The floor of a robot's equipment drum (524 mm outside, 2 mm wall; 200 a year) stands on M8 posts at (±118, 140) and (0, -100) and carries a lamp tower on M5 pillars at (±95, ±95), from the axis, seen from above with y to the rear. M4 screws from above hold ballasts, 178 mm apart along y at (±150, -15) and (±200, -15) and along x at (0, -205); a fuse block, 102 along x at (0, -152); a contactor, 50 along y at (95, 20); a resistor, 40 along y at (95, -45); terminals, 82 along x at (95, 185); a loudspeaker, 66 along x at (-100, 190); and a fan, 71.5 square at (0, 185). Fan and loudspeaker work through the floor, a 26 mm duct enters at (140, 102), and a shove loads a pillar with up to 210 N.

One flat disc of 5052, 5 mm thick and laser-cut, takes everything. The thickness gives seven turns of M4 thread, so the 24 equipment holes are tapped straight into the floor and need no nuts below.

It also carries the tower. The front pillars stand 95 mm to each side of the front post: 210 N x 95 mm = 20 N m. On a 100 mm width of floor, less the post's 9 mm screw hole, that is 53 MPa, moderate for this alloy.

The disc is 519.6 mm across, 0.2 mm a side inside the drum's wall, which is strapped round it and welded.

Air and sound pass through slots 6 mm wide: six under the fan, three under the loudspeaker, and fourteen near the front, beside the fuse block, as the other way for the air. Narrow slots leave ribs of 6 mm between them.

The model, in build123d:

```python
"""Drum floor."""

from build123d import *

CLEAR = {3: 3.4, 4: 4.5, 5: 5.5, 6: 6.6, 8: 9}  # ISO 273 medium


def grid(dx, dy, at=(0, 0)):
    """Corners of a hole pattern; a pitch of 0 gives a pair."""
    return [(at[0] + x, at[1] + y) for x in sorted({-dx / 2, dx / 2}) for y in sorted({-dy / 2, dy / 2})]


def about(middle, *offsets):
    return [middle + s * a for a in offsets for s in (-1, 1)]


SKIN = 2  # sheet of all shells
WELD_GAP = 0.2  # a side; a shell is strapped round its disc and tacked, and its own seam is closed last
RELAY_PITCH = 50
PRECHARGE_PITCH = 40
POSTS = [(-118, 140), (118, 140), (0, -100)]  # two at the rear, one at the front
DUCT_AT = (140, 102)
DUCT_SPIGOT = 26
DRUM_D = 524
FLOOR_T = 5
TOWER_PILLARS = grid(190, 190)
BALLAST_PITCH = 178
BALLASTS = [((150, -15), 90), ((200, -15), 90), ((-200, -15), 90), ((-150, -15), 90), ((0, -205), 0)]  # place and turn
LAMP_RELAY_AT = (95, 20)
LAMP_PRECHARGE_AT = (95, -45)
SIGNAL_STRIP_AT = (95, 185)
STRIP_PITCH = 82
FEED_AT = (0, -152)
FEED_PITCH = 102
FAN_AT = (0, 185)
FAN_PITCH = 71.5
SPEAKER_AT = (-100, 190)
SPEAKER_PITCH = 66
VENT_W, VENT_PITCH = 6, 12
VENTS = [(s * (66 + VENT_PITCH * k), -147, 44) for s in (-1, 1) for k in range(7)]  # x, y, length
VENTS += [(FAN_AT[0] + x, FAN_AT[1], n) for k, n in enumerate((72, 64, 44)) for x in about(0, VENT_PITCH * (k + 0.5))]
VENTS += [(SPEAKER_AT[0] + VENT_PITCH * k, SPEAKER_AT[1], 34) for k in (-1, 0, 1)]
FLOOR_TAPS = (grid(0, RELAY_PITCH, LAMP_RELAY_AT) + grid(FEED_PITCH, 0, FEED_AT) + grid(STRIP_PITCH, 0, SIGNAL_STRIP_AT)
              + grid(0, PRECHARGE_PITCH, LAMP_PRECHARGE_AT) + grid(SPEAKER_PITCH, 0, SPEAKER_AT)
              + [p for at, turn in BALLASTS for p in (grid(0, BALLAST_PITCH, at) if turn else grid(BALLAST_PITCH, 0, at))])
FAN_HOLES = grid(FAN_PITCH, FAN_PITCH, FAN_AT)


def holes(points, d):
    """Round holes in the sketch that is being drawn."""
    with Locations(*points):
        Circle(d / 2, mode=Mode.SUBTRACT)


with BuildPart() as floor:
    with BuildSketch():
        Circle(DRUM_D / 2 - SKIN - WELD_GAP)
        holes(POSTS, CLEAR[8])
        holes([DUCT_AT], DUCT_SPIGOT + 0.4)
        holes(TOWER_PILLARS, CLEAR[5])
        holes(FLOOR_TAPS + FAN_HOLES, 4)
        for x, y, length in VENTS:
            with Locations((x, y)):
                SlotOverall(length, VENT_W, rotation=90, mode=Mode.SUBTRACT)
    extrude(amount=FLOOR_T)

result = floor.part
```
